Inside a robot's wrist, a short shaft carries drive from a belt pulley, in the dry, to a mitre gear in grease.

All positions are in mm along the shaft from the point where the two gear axes cross:

- Mitre gear, bore 10: from 8 to 22, with a 3 mm cross pin at 17.5.
- Ball bearings 10 × 22 × 6: from 29 to 35, and from 45 to 51.
- Lip seal for a 12 mm shaft: from 35.5 to 40.5.
- Pulley, bore 10: from 51 to 66.5, with a 3 × 3 × 8 key centred at 60.5.
- Torque 1.1 N m; speed 5,300 rpm.
- Both bearings need a shoulder.
- 400 a year.

Strength hardly matters: 1.1 N m twists a 10 mm shaft at 16 × 1,100 / (π × 10³) = 5.6 MPa. The neighbours set the diameters.

One collar does three jobs. It is 12 mm across and runs from 35 to 45 mm, so each end is a bearing's shoulder and the surface between is the seal's track. The first 1 mm at the gear's end tapers down to 11.4 mm, to lead the seal's lip on. That leaves a shoulder 0.7 mm high, which is enough there, because the gear's thrust goes to the other bearing. Both sides are 10.01 mm, a light press in the bearings.

The shaft starts flush with the gear at 8 mm and ends flush with the pulley at 66.5 mm. The pin hole is reamed right through at 3 mm, and each side of the pin carries 1.1 / 0.010 = 110 N. The key seat is 1.8 mm deep.

42CrMo4 gives a tougher seal track and key seat than plain steel. The shaft is turned in a collet, then milled and reamed. Turning alone won't do for the seal: its feed marks are a fine thread, which pumps grease past the lip in one sense of rotation. The lip rubs at π × 0.012 × 5,300 / 60 = 3.3 m/s, so the collar is induction-hardened to at least 45 HRC, and the track is then plunge-ground to Ra 0.2 to 0.8 µm.

The model, in CadQuery:

```python
"""Cross shaft."""

import cadquery as cq

SHAFT_FIT = 0.01
CHEEK_OUT = 54
RACE_W = 6
RACE_SUNK = 3
COLLAR_D = 12
JOURNAL_LENGTH = 28
PULLEY_W = 12
PULLEY_GAP = 0.5
MITRE_TOE = 8
MITRE_PIN = 17.5
SHAFT_D = 10

JOURNAL_GROOVE = RACE_SUNK - JOURNAL_LENGTH
CROSS_END = CHEEK_OUT + PULLEY_GAP + PULLEY_W
CROSS_COLLAR = (CHEEK_OUT + JOURNAL_GROOVE + RACE_W, CHEEK_OUT - RACE_SUNK - RACE_W)
KEY_LENGTH = 8
KEY_SEAT = cq.Plane(origin=(SHAFT_D / 2 - 1.8, 0, CROSS_END - 6), xDir=(0, 0, 1), normal=(1, 0, 0))


def shaft_profile(start, collar):
    r, end = (SHAFT_D + SHAFT_FIT) / 2, CROSS_END
    return [(r - 0.4, start), (r, start + 0.4), (r, collar[0]), (COLLAR_D / 2 - 0.3, collar[0]), (COLLAR_D / 2, collar[0] + 1), (COLLAR_D / 2, collar[1]),
            (r, collar[1]), (r, end - 0.4), (r - 0.4, end)]


key = cq.Workplane(KEY_SEAT).slot2D(KEY_LENGTH, 3).extrude(3)
pin = cq.Workplane("YZ", origin=(0, 0, MITRE_PIN)).circle(3 / 2).extrude(6, both=True)

shaft = (
    cq.Workplane("XZ")
    .polyline([(0, MITRE_TOE), *shaft_profile(MITRE_TOE, CROSS_COLLAR), (0, CROSS_END)])
    .close()
    .revolve(360, (0, 0, 0), (0, 1, 0))
    .cut(key)
    .cut(pin)
)

result = shaft
```
